A pallet cart lifts its load on two long decks that rise 45 mm. This part is one deck's body: it carries a screwed-on tread, 141 x 1132, with up to 9.3 kN on it, and covers the mechanism below, raised or lowered. 800 a year; one piece should serve both sides.

Across from the cart's middle, heights from the running ledge, deck down:
- tread: from 322.25 to 463.25 across, held by six M3 screws threaded into the deck: at 334.75 and 450.75 across, 555 either side of its middle, and at 450.75 across, 185 either side;
- supporting beam: top at 136.6, from 322 to 412 across, 1040 long, M6 threads at 340 and 394 across, 303 either side of its middle;
- fixed cover: edge at 309.5, underside at 134.5;
- end panels: inner faces 577.7 from the middle, tops at 134;
- position sensor in one end panel, 438 across: reaches in to 558.5 from the middle, top at 75;
- wheels: out to 468, tops at 120; rail wall at 491;
- guide blocks at the inner side: tops at 84;
- two bearing bosses, 80 across, centred 303 either side at height 52, reaching out to 323;
- switches at 94 and 122 high sense steel at 311 across.

A folded pan, open below, gives a flat top and deep edges from one blank. I use 3.42 mm S355, laser-cut, folded and powder coated. The tread overhangs the beam by 51 mm; spread evenly, 9.3 kN bends the sheet there to about 39 MPa, which leaves room for a pallet that bears on a few boards.

The pan is 162.5 x 1152. That leaves 1.5 to the cover, 2 to the wheels and 1.7 to each end panel.

Each skirt's depth comes from its neighbours. The inner one is 54 deep: 2 above the guide blocks when down, still below the cover's underside when up, and flat for the switches. The outer is 65 deep and reaches the wheels' tops when raised. The end skirts are 62: 3 above the position sensor when down, 11 below the end panels' tops when up. Two notches, 60 wide and 8 high, clear the bearing bosses. Everything is symmetrical end to end, so the same deck, turned round, fits the other side.

The model, in CadQuery:

```python
"""Deck. A folded pan with lapped corners, open side down; z = 0 is its top, 140 above the ledge when down.
x = 0 is the pan's middle, 392.25 from the cart's middle, and +x points outward, to the deeper skirt."""

import cadquery as cq

T35 = 3.42
BEND_R = 6.5
WIDTH = 947
LIFT_Y = 303
DECK_IN, DECK_TOP, DECK_L, SKIRT_Z, INNER_SKIRT_Z, END_SKIRT = 311, 140, 1152, 75, 86, 62
SKIRT_NOTCH = (60, 94)  # clears a lift bearing
DECK_W = WIDTH / 2 - DECK_IN
DECK_X = DECK_IN + DECK_W / 2
DECK_SCREWS = [(x - DECK_X, y) for x in (340, 394) for y in (-LIFT_Y, LIFT_Y)]
TREAD_X = 0.5
TREAD_SCREWS = [(x, y) for x in (-58, 58) for y in (-555, 555)] + [(58, -185), (58, 185)]
CLEAR = 6.6
BOTH = (-1, 1)
SET_BACK = BEND_R + T35


def block(x0, x1, y0, y1, z0, z1):
    return cq.Workplane("XY", origin=((x0 + x1) / 2, (y0 + y1) / 2, (z0 + z1) / 2)).box(
        abs(x1 - x0), abs(y1 - y0), abs(z1 - z0)
    )


def channel(plane, width, skirts, half_length):
    """The flat with a bend and a flange on two opposite sides; skirts are the flange depths below the top."""
    w, r = width / 2, BEND_R
    return (
        cq.Workplane(plane)
        .moveTo(-w, -skirts[0])
        .lineTo(-w, -SET_BACK)
        .tangentArcPoint((SET_BACK, SET_BACK))
        .lineTo(w - SET_BACK, 0)
        .tangentArcPoint((SET_BACK, -SET_BACK))
        .lineTo(w, -skirts[1])
        .lineTo(w - T35, -skirts[1])
        .lineTo(w - T35, -SET_BACK)
        .tangentArcPoint((-r, r))
        .lineTo(-w + SET_BACK, -T35)
        .tangentArcPoint((-r, -r))
        .lineTo(-w + T35, -skirts[0])
        .close()
        .extrude(half_length, both=True)
    )


x, y = DECK_W / 2 - SET_BACK, DECK_L / 2 - SET_BACK
side_skirts = (DECK_TOP - INNER_SKIRT_Z, DECK_TOP - SKIRT_Z)
pan = channel("XZ", DECK_W, side_skirts, y).union(channel("YZ", DECK_L, (END_SKIRT, END_SKIRT), x))

lap, between = -SET_BACK - 1, DECK_W / 2 - T35 - 0.5
for s, skirt in zip(BOTH, side_skirts):
    pan = pan.union(block(s * (DECK_W / 2 - T35), s * DECK_W / 2, -DECK_L / 2, DECK_L / 2, lap, -skirt))
    pan = pan.union(block(-between, between, s * (DECK_L / 2 - T35), s * DECK_L / 2, lap, -END_SKIRT))

screw_holes = cq.Workplane("XY").pushPoints(DECK_SCREWS).circle(CLEAR / 2).extrude(-T35)
tread_holes = (
    cq.Workplane("XY")
    .pushPoints([(u + TREAD_X, v) for u, v in TREAD_SCREWS])
    .circle(3 / 2)
    .extrude(-T35)
)
notches = (
    cq.Workplane("YZ", origin=(-DECK_W / 2, 0, INNER_SKIRT_Z - DECK_TOP))
    .pushPoints([(-LIFT_Y, 0), (LIFT_Y, 0)])
    .rect(SKIRT_NOTCH[0], 2 * (SKIRT_NOTCH[1] - INNER_SKIRT_Z))
    .extrude(T35)
    .edges("|X")
    .fillet(5)
)

result = pan.cut(screw_holes).cut(tread_holes).cut(notches)
```
